Two of these gears, identical parts, turn a small motor's rotation into the wing beat of a toy bird. Heights count from the frame's face.

- Each runs on a fixed 1.3 mm pin whose head sits at 3.9 mm and is 0.45 mm thick.
- The two mesh at 12.1 mm centres, and their cranks must move as mirror images.
- A 9-tooth pinion (module 0.3, 20°, tip diameter 3.53 mm) drives one of them at 7.52 mm centres, reduction 4.44:1. Its teeth reach from below the frame's face to 2.9 mm.
- Each drives a link at 3 mm radius. The link's rear face runs at 4.8 mm and sweeps across the gear's axis. It turns on a headed pin with a 1.0 mm knurled tip, 2 mm long.
- Link force up to 4.6 N; 18 turns a second; greased.
- Assemblers need a way to set the timing.

Quantity: 400,000 a year.

The reduction gives 40 teeth. Greased acetal runs well on a steel pin, and injection moulding forms teeth, hub and crank in one piece.

The first tooth is turned 2.25° from the crank, a quarter of a pitch. That lets two equal parts mesh as mirror images, so one tool serves both sides. Three 1.5 mm holes in the web take the pegs of a timing jig.

The hub is 3.7 mm long, which steadies the gear against the overhung link and leaves 0.2 mm of end play in all. Its bore is 1.35 mm. The crank boss stands 0.9 mm higher than the hub, so the link passes over the pin's head. It is bored 0.97 mm to grip the knurled tip.

The web is only 0.8 mm thick. A bridge from hub to boss and a rib out to the rim carry the link's force instead.

The part in CadQuery (millimetres):

```python
"""Crank gear. Z points away from the frame, whose face lies at z = -3.2; the crank is on +X."""

import math
import cadquery as cq

LEAD_IN = 0.2  # both bores here take half of it at their mouths
MODULE, PRESSURE_ANGLE = 0.3, 20
CRANK_TEETH = 40
WHEEL_FORM = (-0.2, 1.45)
DEDENDUM, ROOT_ROUND = 1.45, 0.08  # the first in modules
THROW = 3
JOURNAL_D = 1.3
RUN_PLAY, PRESS_BORE = 0.05, 0.97  # the first for the greased bore on the fixed pin; the second grips the link pin's knurls, 1.08 across
END_PLAY = 0.1
HUB_R, EYE_R = 1.6, 1.4
GATE_X, GATE_STEP = 1.3, 0.4  # a step in each wheel's hub sinks the gate's vestige under the thrust face
ROCKER_FACE = 1.5
ROCKER_HUB = 3.1
PLATE_Z = -ROCKER_HUB - END_PLAY
CRANK_TEETH_Z, CRANK_HUB_Z, GEAR_WEB = (-2, -0.5), (PLATE_Z + END_PLAY, 0.6), 0.8


def cos(degrees):
    return math.cos(math.radians(degrees))


def tan(degrees):
    return math.tan(math.radians(degrees))


def polar(r, degrees):
    return r * cos(degrees), r * math.sin(math.radians(degrees))


TIMING = 90 / CRANK_TEETH  # a quarter pitch from crank pin to tooth lets two equal gears mesh as mirror images


def gear_outline(teeth, form):
    """Involute teeth with round roots, the first on +X."""
    shift, addendum = form
    pitch_r = MODULE * teeth / 2
    base_r, root_r, tip_r = pitch_r * cos(PRESSURE_ANGLE), pitch_r + MODULE * (shift - DEDENDUM), pitch_r + MODULE * (shift + addendum)
    foot_r = root_r + ROOT_ROUND
    thick = MODULE * (math.pi / 2 + 2 * shift * tan(PRESSURE_ANGLE))

    def involute(r):
        a = math.acos(min(base_r / r, 1))
        return math.tan(a) - a

    def flank(r, turn, side):
        return polar(r, turn + side * math.degrees(thick / (2 * pitch_r) + involute(pitch_r) - involute(r)))

    start_r = max(base_r, foot_r)
    middle_r = (start_r + tip_r) / 2
    outline = cq.Workplane("XY").moveTo(*flank(foot_r, 0, -1))
    for k in range(teeth):
        turn = 360 * k / teeth
        if foot_r < base_r:
            outline = outline.lineTo(*flank(base_r, turn, -1))
        outline = (
            outline.threePointArc(flank(middle_r, turn, -1), flank(tip_r, turn, -1))
            .lineTo(*flank(tip_r, turn, 1))
            .threePointArc(flank(middle_r, turn, 1), flank(start_r, turn, 1))
        )
        if foot_r < base_r:
            outline = outline.lineTo(*flank(foot_r, turn, 1))
        outline = outline.threePointArc(polar(root_r, turn + 180 / teeth), flank(foot_r, turn + 360 / teeth, -1))
    return outline.close()


def bore(d, depth, lead_in=LEAD_IN):
    """A hole down from z = 0, with a chamfered mouth; to subtract."""
    return (
        cq.Workplane("XZ")
        .polyline([(0, 0), (0, -depth), (d / 2, -depth), (d / 2, -lead_in), (d / 2 + lead_in, 0)])
        .close()
        .revolve(360, (0, 0, 0), (0, 1, 0))
    )


def bar(length, width, bottom, top):
    """A round-ended bar from the gear's axis along +X."""
    return (
        cq.Workplane("XY", origin=(length / 2, 0, bottom))
        .slot2D(length + width, width)
        .extrude(top - bottom)
    )


def gate_step(end):
    """In the rear end of a hub; to subtract."""
    return cq.Workplane("XY").box(1, 2 * HUB_R, GATE_STEP, centered=False).translate((GATE_X - 0.4, -HUB_R, end))


back, front = CRANK_TEETH_Z
gear = (
    gear_outline(CRANK_TEETH, WHEEL_FORM)
    .extrude(front - back)
    .rotate((0, 0, 0), (0, 0, 1), TIMING)
    .translate((0, 0, back))
)
gear = gear.cut(
    cq.Workplane("XY", origin=(0, 0, back + GEAR_WEB))
    .circle(MODULE * CRANK_TEETH / 2 - 1.3)
    .extrude(front - back)
)
# lightening holes, which also take the timing jig's pegs
gear = gear.cut(
    cq.Workplane("XY", origin=(0, 0, back))
    .polarArray(THROW + 0.15, 90, 180, 3)
    .circle(0.75)
    .extrude(GEAR_WEB)
)

hub = cq.Solid.makeCone(HUB_R, HUB_R - 0.05, CRANK_HUB_Z[1] - CRANK_HUB_Z[0], cq.Vector(0, 0, CRANK_HUB_Z[0]))
boss = cq.Solid.makeCone(EYE_R, EYE_R - 0.05, ROCKER_FACE - back, cq.Vector(THROW, 0, back))
result = (
    gear.union(cq.Workplane(obj=hub))
    .cut(gate_step(CRANK_HUB_Z[0]))
    .union(bar(THROW + 1.6, 1.2, back, front))  # rib from hub to crank boss and rim
    .union(bar(THROW, 1.8, back, CRANK_HUB_Z[1]))  # bridge from hub to crank boss
    .union(cq.Workplane(obj=boss))
    .cut(bore(PRESS_BORE, ROCKER_FACE - back, LEAD_IN / 2).translate((THROW, 0, ROCKER_FACE)))
    .cut(bore(JOURNAL_D + RUN_PLAY, CRANK_HUB_Z[1] - CRANK_HUB_Z[0], LEAD_IN / 2).translate((0, 0, CRANK_HUB_Z[1])))
)
```
